Lamps, charging contacts and bumper of the mower all hang on one bar in front of the machine, which also keeps posts and branches off what stands behind it. It lies in an upright plane, 112 mm ahead of the front steering axes. x is from the middle, z from the ground.

- Two upright tubes behind it join it at x ±126, at z 114 and z 313.
- The bumper's rail, 732 long, lies against its front at z 114.
- Lamp clamps, bored 30 and 30 wide, grip it at x ±166, z 313.
- A plastic carrier sits on it at z 313, with one thread-forming 5.5 mm screw from the front at each x ±126.
- The steered wheels sweep circles of 112 radius about x ±360 on the steering axes.

Worst case: 400 N rearward on the rail's end, at x 366. Outdoors, 300 a year.

The clamps fix the diameter at 30 mm. A wall of 3 mm gives the carrier's screws something to bite. If the bar alone had to carry the push to the upright tube, 400 N × 0.24 m = 96 N·m would give 61 N/mm², which 6063-T6 stands.

It is one tube with four bends of 55 mm radius, so there is no splice in view. The tube is bent soft, and aged after welding, which brings back much of the strength that the welds take.

The loop is widest below, about 560 mm, where the bumper needs support, and narrows upward. At ride height it passes the steered wheels by about 20 mm. The upper run is straight to x 184, so that the clamps, which end at x 181, grip a straight tube.

Below, the tube stops at x ±70, inside the joints with the upright tubes. The rail bridges the gap. Two 4.7 mm holes in the front wall of the upper run take the carrier's screws.

CAD program (build123d, mm):

```python
"""Bull bar."""

import math
from collections import namedtuple
from build123d import *

Bore = namedtuple("Bore", "at along d depth kind sink", defaults=("plain", 0))
REARWARD = (0, 1, 0)
SIDES = (1, -1)  # left, right
PITCH = {3: 0.5, 4: 0.7, 5: 0.8, 6: 1, 8: 1.25, 10: 1.5}


def both(half):
    """A whole outline from its left half, which starts and ends beside the middle."""
    return [*half, *((-p[0], *p[1:]) for p in reversed(half))]


BAR_D, BAR_WALL, BAR_R, BAR_Y, BAR_TOP, BAR_LOW = 30, 3, 55, -112, 313, 114
BAR_PATH = [(70, BAR_LOW), (283, BAR_LOW), (225, BAR_TOP)]  # x, z of its left half
UPRIGHT_X = 126
BUMPER_BACK = BAR_Y - BAR_D / 2


def facing(at, along):
    """The place of a screw or tool that enters at this point, its -z along the way."""
    return Plane(at, z_dir=-Vector(along)).location


def outline(points, plane=Plane.XY):
    """A polygon; a third number rounds that corner."""
    face = Face(Wire.make_polygon([p[:2] for p in points]))
    for r in dict.fromkeys(p[2] for p in points if len(p) > 2):
        corners = face.vertices()
        face = face.fillet_2d(r, [min(corners, key=lambda v: math.dist((v.X, v.Y), p[:2])) for p in points if p[2:] == (r,)])
    return plane * (face if face.normal_at().Z > 0 else -face)


def broken(profile):
    """A turned profile with its chamfers worked out: a third number breaks that corner."""
    points = []
    for before, here, after in zip([profile[-1], *profile], profile, [*profile[1:], profile[0]]):
        if len(here) == 2:
            points.append(here)
            continue
        for other in (before, after):
            step = here[2] / math.dist(here[:2], other[:2])
            points.append((here[0] + (other[0] - here[0]) * step, here[1] + (other[1] - here[1]) * step))
    return points


def turned(profile, holes=()):
    """A piece revolved about z from (radius, z) points, then drilled."""
    with BuildPart() as piece:
        revolve(outline(broken(profile), Plane.XZ), Axis.Z)
        drill(holes)
    return piece.part


def pilot(hole):
    """Diameter and full-width depth of the drill that makes a hole."""
    if hole.kind == "tap":
        return round(hole.d - PITCH[hole.d] + 0.01, 1), hole.depth + 2.5 * PITCH[hole.d]
    return (round(hole.d - (0.2 if hole.d < 13 else 0.5), 1), hole.depth + 0.5) if hole.kind == "ream" else (hole.d, hole.depth)


def drill(holes):
    """Cuts these holes in the piece that is being built, each with its drill's point."""
    for kind in dict.fromkeys(h[2:] for h in holes):
        hole = Bore(None, None, *kind)
        (core, deep), r, mouth = pilot(hole), hole.d / 2, max(hole.sink, hole.d) / 2
        shape = [(0, 1), (mouth, 1), (mouth, 0), (r, r - mouth), (r, -hole.depth), (core / 2, -hole.depth), (core / 2, -deep), (0, -deep - 0.3 * core)]
        tool = turned(list(dict.fromkeys(shape)))
        with Locations(*(facing(h.at, h.along) for h in holes if h[2:] == kind)):
            add(tool, mode=Mode.SUBTRACT)


def tube_along(points, radius, d, wall, plane):
    with BuildPart() as tube:
        with BuildLine(plane) as path:
            FilletPolyline(*points, radius=radius)
        way = Wire(path.edges())
        with BuildSketch(Plane(way @ 0, z_dir=way % 0)):
            Circle(d / 2)
            Circle(d / 2 - wall, mode=Mode.SUBTRACT)
        sweep(path=way)
    return tube.part


BAR_PLANE = Plane.XZ.offset(-BAR_Y)
BAR_HOLES = [Bore((s * UPRIGHT_X, BUMPER_BACK, BAR_TOP), REARWARD, 4.7, BAR_WALL + 2) for s in SIDES]

with BuildPart() as bar:
    add(tube_along(both(BAR_PATH), BAR_R, BAR_D, BAR_WALL, BAR_PLANE))
    drill(BAR_HOLES)

result = bar.part
```
